In a robot vacuum the removable dust bin ends in a nozzle that has to find a soft rubber mouth in the chassis floor each time it is put back. The part wanted here holds that mouth down and guides the nozzle. Zero is the slot's centre on the chassis floor. The mouth's flange is 77 x 14 and 1.5 thick, with a slot of 50 x 4. It lies over an opening of 72.4 x 6.6 in the floor, through which the mouth's lips hang. The nozzle is 53.4 x 7.4, stands on the flange, and may arrive 0.65 off centre; the bin's underside comes down to 8.5. Three bosses for 2.2 mm screws, tops at 4.6, stand 12 behind the slot at -28, 0 and 28 across. Dusty air, hardly any load, 100,000 a year.

Only the flange's squeeze loads this piece, so moulded ABS is enough. A plate of 72 x 26 x 1.6 lies on the bosses and tops out at 6.2, which leaves 2.3 under the bin.

From the plate a collar reaches down round the nozzle, to 0.25 below the flange's free surface. Along the slot's two long sides it presses the rubber onto the floor. Its ends cross the floor's opening, where 6.6 of the rubber has nothing under it and only gives way, so the collar holds the mouth but makes no seal all round. Keeping stray air out is left to the nozzle's end, which stands on the flange. That end too lies almost wholly over the opening, on rubber that gives way, so a little air can leak in there. The collar's opening is 54.2 x 8.2, so the nozzle has 0.4 on each side. Since the bin can arrive 0.65 off, the opening flares at 45° through the plate to 2 per side, and the nozzle slides in.

All three screws are behind the slot, so the rubber's push tends to tip the plate back over the bosses. A rib 3.8 behind the screws stands on the chassis floor and stops that. The plate still bends. The collar's front wall is 17 ahead of the screws, and there 72 x 1.6 of ABS (2300 MPa) yields 17³ / (3 x 2300 x 24.6) = 0.029 mm per newton. Rubber of about 2 MPa under that wall (104 mm²) pushes back with 139 N per mm, so of the 0.25 squeeze the front keeps at most 0.25 / (1 + 139 x 0.029) = 0.05. That holds the flange down, but far more lightly than at the back. Collar and rib point down and the flare opens up, so two mould halves are enough.

The part in CadQuery (millimetres):

```python
"""Scraper clamp. Its collar squeezes the flange of the scraper, the rubber mouth, and its funnel leads the bin's nozzle in.

The slot's centre on the chassis floor lies at (0, 35, 10); the front is +y.
"""

import cadquery as cq

DRAFT = 0.6  # inside walls, bosses and ribs
TRAY_WALL = 2.5
THIN = 1.6  # inner mouldings
BIG, SMALL, MINI = 2.6, 2.2, 1.7  # tapping screws
CLEAR = {BIG: 2.9, SMALL: 2.5, MINI: 2}
UNDER = 7.5  # floor clearance
FLOOR = UNDER + TRAY_WALL
INLET_W = 50
INLET_L = 4
INLET_Y = 35
SCRAPER_W = 72
SCRAPER_FLANGE = 1.5
INLET_Z = FLOOR + SCRAPER_FLANGE  # the bin's nozzle ends on the scraper
CLAMP_Z, CLAMP_SCREWS = 14.6, [(x, INLET_Y - 12) for x in (-28, 0, 28)]


def inlet_plan(grow=0):
    return (
        cq.Sketch()
        .rect(INLET_W + 2 * grow, INLET_L + 2 * grow)
        .vertices()
        .fillet(1 + grow)
    )


y, mouth, top = CLAMP_SCREWS[0][1], THIN + 0.5, CLAMP_Z + THIN
back, front = y - 5, INLET_Y + 9
inlet = cq.Workplane("XY", origin=(0, INLET_Y, CLAMP_Z))

plate = (
    cq.Workplane("XY", origin=(0, (back + front) / 2, CLAMP_Z))
    .rect(SCRAPER_W, front - back)
    .extrude(top - CLAMP_Z)
    .edges("|Z")
    .fillet(2)
)
collar = inlet.placeSketch(inlet_plan(mouth + 1.8)).extrude(INLET_Z - 0.25 - CLAMP_Z, taper=DRAFT)
rib = (
    cq.Workplane("XY", origin=(0, y - 3.8, CLAMP_Z))
    .rect(SCRAPER_W - 8, 1.2)
    .extrude(FLOOR - CLAMP_Z, taper=DRAFT)
)
passage = inlet.placeSketch(inlet_plan(mouth)).extrude(FLOOR - CLAMP_Z, taper=-DRAFT)
funnel = inlet.placeSketch(inlet_plan(mouth)).extrude(top - CLAMP_Z, taper=-45)
screws = (
    cq.Workplane("XY", origin=(0, 0, CLAMP_Z))
    .pushPoints(CLAMP_SCREWS)
    .circle(CLEAR[SMALL] / 2)
    .extrude(top - CLAMP_Z)
)

result = plate.union(collar).union(rib).cut(passage).cut(funnel).cut(screws)
```
